The drive link of a robot arm has a bearing in each end, and each bearing turns about a pin held in the next casting. Measure from the casting's face, positive into the casting.

- Casting: a 40 mm bore, 86 mm long, open at both ends.
- On the link's side, a loose spacer fills 0 to -6 mm. The bearing's inner ring, 40 mm bore and 28 mm wide, follows to -34 mm. Both must be clamped against the casting.
- A retaining ring of 73 mm bore surrounds the space beyond the bearing. Nothing may stand out past -46 mm.
- At the far end a steel disc, 57 mm across and 10 mm thick, with one countersunk M12 screw, pulls on the pin.
- The link's force is 52 kN at most, both ways, across the pin at the bearing's middle.
- The pin must come out for a bearing change. Two per robot: 800 a year.

The pin stands out of its casting like a short beam. With 52 kN acting 20 mm from the face, it bends with 1.04 kN m, which on 40 mm is 166 MPa, reversing. That calls for heat-treated 42CrMo4, turned from bar.

The shank is 39.96 mm throughout, so it slides through bearing, spacer and casting and comes out again. A head 48 mm across and 8 mm thick bears on the inner ring alone. It ends at -42 mm, inside the room left by the retaining ring.

The other end stops at 84.5 mm, 1.5 mm short of the casting's far face. The disc therefore bears on the casting and not on the pin, and its screw squeezes head, ring, spacer and casting into one stack. The end has an M12 thread 24 mm deep. A 1 mm chamfer leads the pin in.

CAD program (FreeCAD, mm):

```python
"""Link pin. Headed; its end is tapped for the end plate's screw."""

import math
import FreeCAD as App
import Part
from FreeCAD import Vector

SLIP = 0.04  # comes off a spigot or pin
END_GAP = 1.5  # a shaft ends this short, so that its end plate clamps what is on it
PITCH = {3: 0.5, 4: 0.7, 5: 0.8, 6: 1, 8: 1.25, 10: 1.5, 12: 1.75, 16: 2, 20: 2.5}
TAP_DRILL = {3: 2.5, 4: 3.3, 5: 4.2, 6: 5, 8: 6.8, 10: 8.5, 12: 10.2, 16: 14, 20: 17.5}
DRILL_POINT = 140
BEARING = (40, 80, 28)  # sealed spherical rollers: 90 kN static, against 52 at the lift drive's peak
COLLAR = 48
HEAD = 8
GRIP = 86
EYE_GAP = 2
EYE_SHOULDER = 4
BEARING_Z = EYE_GAP + EYE_SHOULDER
END_THREAD = 24


def point_depth(diameter, point=DRILL_POINT):
    return diameter / 2 / math.tan(math.radians(point / 2))


def drill_depth(size, depth):
    """A blind thread is drilled three pitches deeper."""
    return depth + 3 * PITCH[size]


def thread(size, depth, z):
    """A blind tapped hole, down from z."""
    core, deep = TAP_DRILL[size], drill_depth(size, depth)
    tip = point_depth(core)
    tapped = Part.makeCylinder(size / 2, depth, Vector(0, 0, z - depth))
    drilled = Part.makeCylinder(core / 2, deep - depth, Vector(0, 0, z - deep))
    point = Part.makeCone(0, core / 2, tip, Vector(0, 0, z - deep - tip))
    return tapped.multiFuse([drilled, point]).removeSplitter()


def chamfer_rim(shape, z, size):
    """Chamfers the edge of a cylinder's end at height z."""
    return shape.makeChamfer(size, [e for e in shape.Edges if abs(e.CenterOfMass.z - z) < 1e-4])


r, head, neck, end = (BEARING[0] - SLIP) / 2, COLLAR / 2, -BEARING_Z - BEARING[2], GRIP - END_GAP

collar = Part.makeCylinder(head, HEAD, Vector(0, 0, neck - HEAD))
collar = chamfer_rim(collar, neck - HEAD, 1)
collar = chamfer_rim(collar, neck, 0.3)

shank = Part.makeCylinder(r, end - neck, Vector(0, 0, neck))
shank = chamfer_rim(shank, end, 1)

piece = collar.fuse(shank).removeSplitter()
piece = piece.cut(thread(12, END_THREAD, end))

result = piece
Part.show(result)
```
